This part closes the underside of a small wind-up tin toy, ties its front and back shells together and locates the motor's feet. Positions are x across, y fore and aft from the seam, z up from the floor.

- Shells: 0.25 mm sheet, outer face at z 1.0. Opening 29.8 wide and 20 long; from x 9.7 outward it runs on to y ±16.4 for the wheels, and within y ±2.4 it reaches x ±17.6. Slots of 0.5 × 3.0 mm at x ±17, y ±5.
- Four wheels, 12 mm diameter and 3 mm wide, centred at x ±12.3, y ±11, z 6. They must not rub.
- Motor: two lugs, 0.46 × 3.0 mm, at x ±6.53, y 0, with their ends at z 0.9. They need sideways and fore-and-aft location.
- Fitted after the shells are closed, from below. The inside of the closed body can't be reached any other way.
- Stay at least 0.5 mm off the floor.
- Load: wheel thrust below 1 N. Indoor use.
- 30,000 a year.

The loads are tiny, so thin sheet will do: 0.25 mm DC01, stamped and tin-coated. The plate is 26 mm long and laps the opening by 3 mm at front and back. Its corners are cut back to leave 1.1 mm beside each wheel.

Four tabs, 2.5 mm wide, pass up through the shells' slots, two in each shell, and are folded inward over the sheet. Since nobody can reach them from above, two windows of 4 × 10.4 mm let a hook in from below to fold them.

The motor's lugs end at z 0.9, so they would reach only 0.1 mm into a flat plate. A pad in the middle is therefore raised 0.9 mm, and its two slots of 0.76 × 3.3 mm take the lugs with 0.15 mm to spare on each side. The lug ends stay above the plate's lowest face, which clears the floor by 0.75 mm.

The model, in CadQuery:

```python
"""Sole."""

import cadquery as cq

TIN = 0.25
SOLE_Z = 1.0
WHEEL_ROOM = 1.1
SOLE_TAB_X, SOLE_TAB_Y, SOLE_TAB_W = 17, 5, 2.5
FRAME_X = 6.3
FRAME_T = 0.46
EMBOSS_R = 0.5
FOOT_LUG_W = 3
FOOT_LUG_PLAY = 0.3
AXLE_Y = 11
WHEEL_X = 12.3
WHEEL_W = 3
SOLE_D, SOLE_HOOK_L, SOLE_PAD = 26, 10.4, (16.4, 7, 0.9)  # a hook folds the sole's tabs through two windows so long; a raised pad has the motor's slots
SOLE_EDGE_X = SOLE_TAB_X - 0.6


def sole_sheet():
    """The sole from below, cut back for the four wheels."""
    x, y = WHEEL_X - WHEEL_W / 2 - WHEEL_ROOM, AXLE_Y - 4.4
    plane = cq.Workplane("XY", origin=(0, 0, SOLE_Z - TIN))
    return (
        plane.rect(2 * SOLE_EDGE_X, 2 * y).extrude(TIN)
        .union(plane.rect(2 * x, SOLE_D).extrude(TIN))
        .edges("|Z").edges("not (<X or >X or <Y or >Y)").fillet(0.6)
        .edges("|Z and (<X or >X)").fillet(0.5)
        .edges("|Z and (<Y or >Y)").fillet(1.5)
    )


def sole_windows():
    return (
        cq.Workplane("XY")
        .pushPoints([(-WHEEL_X, 0), (WHEEL_X, 0)])
        .rect(4, SOLE_HOOK_L)
        .extrude(3 * SOLE_Z, both=True)
        .edges("|Z").fillet(0.6)
    )


def sole_slots():
    """The slots for the two lugs of the motor's foot, in (x, y)."""
    x = FRAME_X + FRAME_T / 2
    return (
        cq.Workplane("XY")
        .pushPoints([(-x, 0), (x, 0)])
        .rect(FRAME_T + FOOT_LUG_PLAY, FOOT_LUG_W + FOOT_LUG_PLAY)
        .extrude(3 * SOLE_Z, both=True)
        .edges("|Z").fillet(0.15)
    )


def raised(z, length, width, height):
    """An emboss that stands on a plane: a flat top of that length and width with round corners, and walls at 45 degrees."""
    foot = (
        cq.Sketch()
        .rect(length + 2 * height, width + 2 * height)
        .vertices().fillet(EMBOSS_R + height)
    )
    top = cq.Sketch().rect(length, width).vertices().fillet(EMBOSS_R)
    return (
        cq.Workplane("XY", origin=(0, 0, z))
        .placeSketch(foot, top.moved(cq.Location(cq.Vector(0, 0, height))))
        .loft()
    )


def sole_tab(y):
    """A folded tab of the sole, bent up and back over its edge."""
    length = 1.8
    bend_x, bend_z = SOLE_TAB_X - TIN, SOLE_Z + TIN / 2
    return (
        cq.Workplane("XZ", origin=(0, y, 0))
        .moveTo(SOLE_EDGE_X - 1, SOLE_Z - TIN)
        .lineTo(bend_x, SOLE_Z - TIN)
        .threePointArc((SOLE_TAB_X + TIN / 2, bend_z), (bend_x, SOLE_Z + 2 * TIN))
        .lineTo(SOLE_TAB_X - length, SOLE_Z + 2 * TIN)
        .lineTo(SOLE_TAB_X - length, SOLE_Z + TIN)
        .lineTo(bend_x, SOLE_Z + TIN)
        .threePointArc((SOLE_TAB_X - TIN / 2, bend_z), (bend_x, SOLE_Z))
        .lineTo(SOLE_EDGE_X - 1, SOLE_Z)
        .close()
        .extrude(SOLE_TAB_W / 2, both=True)
    )


sole = sole_sheet()
for y in (-SOLE_TAB_Y, SOLE_TAB_Y):
    tab = sole_tab(y)
    sole = sole.union(tab).union(tab.mirror("YZ"))

sole = sole.union(raised(SOLE_Z, *SOLE_PAD)).cut(raised(SOLE_Z - TIN, *SOLE_PAD))
sole = sole.cut(sole_windows()).cut(sole_slots())

result = sole
```
